Rear half of a sand rover's belly; three a year. Datum: rocker pivot, x aft, y right, z up, mm.

- Front half: seam at x 36, flush at sides y ±137 and floor z −30. Its lip reaches 6 aft, 2.3 to 3.7 under the skin.
- Frame: underside z −26; M3 threads at x 90, y ±52 and ±104.
- Top's skirt: inside the hull, outer face y ±134.7, ending at x 139; M4 nuts at x 51 and 131, z 16. Behind the skirt the top's hem runs at z 27.3 to x 151, then rises straight to z 60 at x 222.
- Tail: sides narrow from y 137 at x 140 to 116 at x 225; stern runs from x 222, z 9 to x 225, z 60. M4 inserts inside at x 213, z 48 and on the stern at y ±50, z 53.
- Stern openings: switch 19.4 x 13 at y −12, z 27; sockets 12 at y 16, z 27 and 8 at y −70, z 19.
- A push on the nose presses the floor against the frame with 80 N.
- Blowing sand, full sun.

The hull has to close against three neighbours and keep sand out, in a shape that tapers two ways. Sheet can't follow that, and three a year won't pay for a mould, so it is printed in ABS and plated. It stands on its flat seam, across the bed's diagonal, with its outermost corners blunted.

The wall is 2 mm. Under the frame, strips of the floor are 4 mm thick, which fills the gap from z −30 to −26 and gives the four M3 screws something solid to clamp. The lower sides are 4 mm thick too, as far as x 90. All this thickening stops short of the front seam, so the neighbour's lip slides in under plain wall.

The belly's long edges have a 10 mm radius. The M4 holes are 4.8 mm, because printed and folded pieces won't line up exactly. Behind the skirt the rim rises to meet the top's hem. The floor ramps up to the stern from x 178.

The model, in CadQuery:

```python
"""Rear hull, cut from the whole belly and turned about the rocker pivot as it is printed: x aft points up, y and z lie at 45 degrees to the bed's sides."""

import cadquery as cq

SIDES = (-1, 1)  # left, right
CLEAR = {3: 3.4, 4: 4.8}  # ISO 273; coarse for M4, which joins the printed and bent shells
BLOCK_Y = 109
BLOCK_T = 12
CREASE, WAIST, BILGE, KEEL = (95, 99.5), (137, 21.5), (137, -15), (127, -30)  # y, z
FLOOR_Z, SIDE_Y = KEEL[1], WAIST[0]
WALL = 2
SHEET = 1.21
SEAM = 0.3
FIT, REST = 0.3, 0.1  # play where one shell slides into another, and where one only lies on another
LAP_L = 6
STERN, TRANSOM, RAMP_X, QUARTER_X = (225, 60), (222, 9), 178, 140  # x, z
BILGE_FROM_X, BILGE_FLOOR, HULL_FILLET = 100, (165, 102), 10
RIM_Z = 23
HATCH_TO = 36
SKIRT_Y, SKIRT_TO = SIDE_Y - WALL - FIT, 139
CHINE_Z = -3  # top of the thick lower sides
RUNNER_T, RUNNERS, RUNNER_TO = 4, ((46, 58), (95, SIDE_Y)), 140  # thick strips of the floor, where it is screwed to the frame
SKIRT_SCREWS = [(51, 16), (131, 16)]
QUARTER_SCREW, TAIL_SCREW = (213, 48), (50, 53)
SWITCH_AT, SWITCH_CUT, PORT_AT, PORT_HOLE, JACK_AT, JACK_HOLE = (-12, 27), (19.4, 13), (16, 27), 12.2, (-70, 19), 8.2  # y, z
FRAME_Z = FLOOR_Z + RUNNER_T
FRAME_HALF = BLOCK_Y + BLOCK_T
RAIL_Y = 52
HULL_SCREWS = [(90, s * y) for s in SIDES for y in (RAIL_Y, 104)]


def along(line, z):
    """The first coordinate of a line of (u, z) points at the height z."""
    (u0, z0), (u1, z1) = line
    return u0 + (u1 - u0) * (z - z0) / (z1 - z0)


def facing(at, normal):
    """A place on a wall: z along the outward normal, x level."""
    normal = cq.Vector(*normal)
    return cq.Plane(cq.Vector(*at), cq.Vector(0, 0, 1).cross(normal), normal)


def beyond(place, offset):
    """All that lies outside a wall moved outward by the offset."""
    return cq.Workplane(place).workplane(offset=offset).rect(2000, 2000).extrude(1000)


def crosswise(outline, half=2 * SIDE_Y):
    """A prism along y over an outline of (x, z)."""
    return cq.Workplane("XZ").polyline(outline).close().extrude(half, both=True)


def on_flank(x, z, side):
    y = along((CREASE, WAIST), z)
    return facing((x, side * y, z), (0, side, y - along((CREASE, WAIST), z + 1)))


def on_tail(y, z):
    x = along((TRANSOM, STERN), z)
    return facing((x, y, z), (1, 0, x - along((TRANSOM, STERN), z + 1)))


QUARTER_SLOPE = (SIDE_Y - along((CREASE, WAIST), STERN[1])) / (STERN[0] - QUARTER_X)


def quarter_y(x):
    return SIDE_Y - (x - QUARTER_X) * QUARTER_SLOPE


def quarter_x(z):
    return along([(QUARTER_X, WAIST[1]), STERN], z)


FLANKS = [on_flank(0, STERN[1], s) for s in SIDES]
STERN_SEATS = [
    *[facing((QUARTER_SCREW[0], s * quarter_y(QUARTER_SCREW[0]), QUARTER_SCREW[1]), (QUARTER_SLOPE, s, 0)) for s in SIDES],
    *[on_tail(s * TAIL_SCREW[0], TAIL_SCREW[1]) for s in SIDES],
]
SWITCH_SEAT, PORT_SEAT, JACK_SEAT = on_tail(*SWITCH_AT), on_tail(*PORT_AT), on_tail(*JACK_AT)
SKIRT_TOP = along([(z, y) for y, z in (CREASE, WAIST)], SKIRT_Y)
SHELL_HEM_Z = SKIRT_TOP + 1.5


def tub(depth):
    """The lower hull's outer form, or what lies at a depth below its skin."""
    bilge = [
        cq.Vector(BILGE_FROM_X, *BILGE),
        cq.Vector(TRANSOM[0], quarter_y(TRANSOM[0]), TRANSOM[1]),
        cq.Vector(*BILGE_FLOOR, FLOOR_Z),
    ]
    walls = [
        ((0, *BILGE), (0, BILGE[1] - KEEL[1], KEEL[0] - BILGE[0])),
        ((QUARTER_X, SIDE_Y, 0), (QUARTER_SLOPE, 1, 0)),
        (bilge[0].toTuple(), (bilge[1] - bilge[0]).cross(bilge[2] - bilge[0]).toTuple()),
        ((RAMP_X, 0, FLOOR_Z), (TRANSOM[1] - FLOOR_Z, 0, RAMP_X - TRANSOM[0])),
    ]
    form = cq.Workplane("XY", origin=(50, 0, FLOOR_Z + HULL_FILLET)).box(
        400, 2 * (SIDE_Y - HULL_FILLET), 140, centered=(True, True, False)
    )
    for (x, y, z), (u, v, w) in walls:
        for s in SIDES if v else (1,):
            form = form.cut(beyond(facing((x, s * y, z), (u, s * v, w)), -HULL_FILLET))
    # the outer skin of the thickened form, filled
    shells = form.solids().val().shell([], HULL_FILLET - depth).Shells()
    skin = max(shells, key=lambda shell: shell.Area())
    return cq.Workplane(obj=cq.Solid.makeSolid(skin)).cut(beyond(SWITCH_SEAT, -depth))


start, low, high = HATCH_TO + SEAM / 2, WAIST[1], SHELL_HEM_Z - SHEET / 2 - REST
lap_to = HATCH_TO + LAP_L + 1  # only the plain wall lies under a lip
outer, core = tub(0), tub(WALL / 2)

hull = outer.cut(tub(WALL)).intersect(
    crosswise([
        (start, FLOOR_Z - 1),
        (start, RIM_Z),
        (quarter_x(RIM_Z), RIM_Z),
        (quarter_x(STERN[1] - SEAM), STERN[1] - SEAM),
        (STERN[0] + 5, STERN[1] - SEAM),
        (STERN[0] + 5, FLOOR_Z - 1),
    ])
)

# behind the shell's skirt the rim reaches up to the shell's hem
lip = [(SKIRT_TO + SEAM, low), (SKIRT_TO + SEAM, high), (quarter_x(high) + 1, high), (quarter_x(high) + 1, low)]
inside = crosswise(lip, SIDE_Y - WALL)
for flank in FLANKS:
    inside = inside.cut(beyond(flank, -SHEET))
hull = hull.union(crosswise(lip).intersect(outer).cut(inside))

# runners
for s in SIDES:
    for near, far in RUNNERS:
        runner = cq.Workplane("XY", origin=(lap_to, s * (near + far) / 2, FLOOR_Z)).box(
            RUNNER_TO - lap_to, far - near, RUNNER_T, centered=(False, True, False)
        )
        hull = hull.union(runner.intersect(core))

# the thick floor carries on up the sides, which bear the top
chine_to = BILGE_FROM_X - HULL_FILLET
chines = (
    core.cut(tub(RUNNER_T))
    .intersect(crosswise([(lap_to, FRAME_Z - 1), (lap_to, CHINE_Z), (chine_to, CHINE_Z), (chine_to, FRAME_Z - 1)]))
    .cut(cq.Workplane("XY").box(2 * STERN[0], 2 * FRAME_HALF, 2 * SIDE_Y))
)
hull = hull.union(chines)

# the rim is bevelled to carry on the flank's slope
for flank in FLANKS:
    hull = hull.cut(beyond(flank, 0.1))

# screw holes in the sides and the floor
hull = hull.cut(cq.Workplane("XZ").pushPoints(SKIRT_SCREWS).circle(CLEAR[4] / 2).extrude(2 * SIDE_Y, both=True))
hull = hull.cut(cq.Workplane("XY", origin=(0, 0, FLOOR_Z)).pushPoints(HULL_SCREWS).circle(CLEAR[3] / 2).extrude(RUNNER_T))

# stern screws, port, jack and switch
for seat, d in [*[(seat, CLEAR[4]) for seat in STERN_SEATS], (PORT_SEAT, PORT_HOLE), (JACK_SEAT, JACK_HOLE)]:
    hull = hull.cut(cq.Workplane(seat).workplane(offset=1).circle(d / 2).extrude(-(WALL + 2)))
hull = hull.cut(cq.Workplane(SWITCH_SEAT).box(*SWITCH_CUT, 2 * WALL + 2))

# Wide shells are built diagonally, as they lie on the printer's bed; their outermost corners are blunted.
hull = hull.rotate((0, 0, 0), (0, 1, 0), -90).rotate((0, 0, 0), (0, 0, 1), 45)
box = hull.val().BoundingBox()
hull = hull.cut(beyond(facing((box.xmin, 0, 0), (-1, 0, 0)), -1))
hull = hull.cut(beyond(facing((0, box.ymin, 0), (0, -1, 0)), -1))

result = hull
```
